This arm steadies the top of a sliding door carriage: it reaches from the carriage, through a slot in the oven's side, to two guide rollers inside. Positions are back from the housing's front face. The carriage is a folded box, open to the housing, whose inside runs from 6 mm in front of that face to 182 mm behind it, and from 24 to 56 mm outside the side wall. The rollers turn on M8 screws from below, 34 and 142 mm back and 28.6 mm inside the wall; each may push sideways with about 0.9 kN, 13 mm below the arm. The slot is 9 mm high. Two M6 hinge screws, 2 and 42 mm back and 48 mm outside the wall, end 0.5 mm below the arm's top. Steam and splashes reach it. Yearly number: 800.

The 9 mm slot settles the form: a flat plate, 6 mm thick, with 1.5 mm free above and below. It is 304 stainless, laser cut, and welded into the carriage.

The outer part, 188 x 32 mm, fills the box from side to side, with its two outer corners rounded to clear the bends. From it a tongue 144 mm wide runs inward to 44.6 mm inside the wall, 16 mm beyond the roller axles. A roller's 0.9 kN, 16 mm from the middle of the plate, bends it with about 14 Nm. Over half the tongue's width that is 14,400 / (72 x 6²/6) = 33 MPa.

The roller holes are tapped M8 in the plate, and a nut on top locks each screw. Two 9 mm holes clear the tips of the hinge screws.

The part in FreeCAD (millimetres):

```python
"""Tongue."""

import FreeCAD as App
import Part
from FreeCAD import Vector

FRAME_T = 2
PLATE_T = 6
ROLLER_D = 44
TRACK_ROLLER_X = (34, 142)
TRACK_Y = 3
TRACK_T = 3
TRACK_PLAY = 0.6
CARRIAGE_X = (-8, 184)
CARRIAGE_Y = (-58, -24)
BRACKET_SCREW_X = (2, 42)
BRACKET_SCREW_Y = -48
TRACK_W = ROLLER_D + TRACK_PLAY + 2 * TRACK_T
TRACK_ROLLER_Y = TRACK_Y + TRACK_W - TRACK_T - ROLLER_D / 2
TRACK_AXLES = [(x, TRACK_ROLLER_Y) for x in TRACK_ROLLER_X]


def upright_edges(shape):
    return [e for e in shape.Edges if abs(e.tangentAt(e.FirstParameter).z) > 0.99]


def carriage_inside(thickness, tongue=0):
    """A plate that lies across the carriage, with a tongue toward the housing."""
    (front, rear), (outer, inner) = CARRIAGE_X, CARRIAGE_Y
    plate = Part.makeBox(
        rear - front - 2 * FRAME_T,
        inner - outer - FRAME_T,
        thickness,
        Vector(front + FRAME_T, outer + FRAME_T, 0),
    )
    corners = [e for e in upright_edges(plate) if e.CenterOfMass.y < (outer + inner) / 2]
    plate = plate.makeFillet(FRAME_T + 0.5, corners)
    if tongue:
        length = tongue - outer - 5
        width = TRACK_ROLLER_X[1] - TRACK_ROLLER_X[0] + 36
        box = Part.makeBox(
            width,
            length,
            thickness,
            Vector(sum(TRACK_ROLLER_X) / 2 - width / 2, tongue - length, 0),
        )
        plate = plate.fuse(box.makeFillet(8, upright_edges(box))).removeSplitter()
    return plate


holes = [Part.makeCylinder(8 / 2, PLATE_T + 2, Vector(x, y, -1)) for x, y in TRACK_AXLES]
holes += [
    Part.makeCylinder(9 / 2, PLATE_T + 2, Vector(x, BRACKET_SCREW_Y + 1, -1))
    for x in BRACKET_SCREW_X
]  # room for the tips of the hinge's screws

tongue = carriage_inside(PLATE_T, TRACK_ROLLER_Y + 16).cut(holes)

result = tongue
Part.show(result)
```
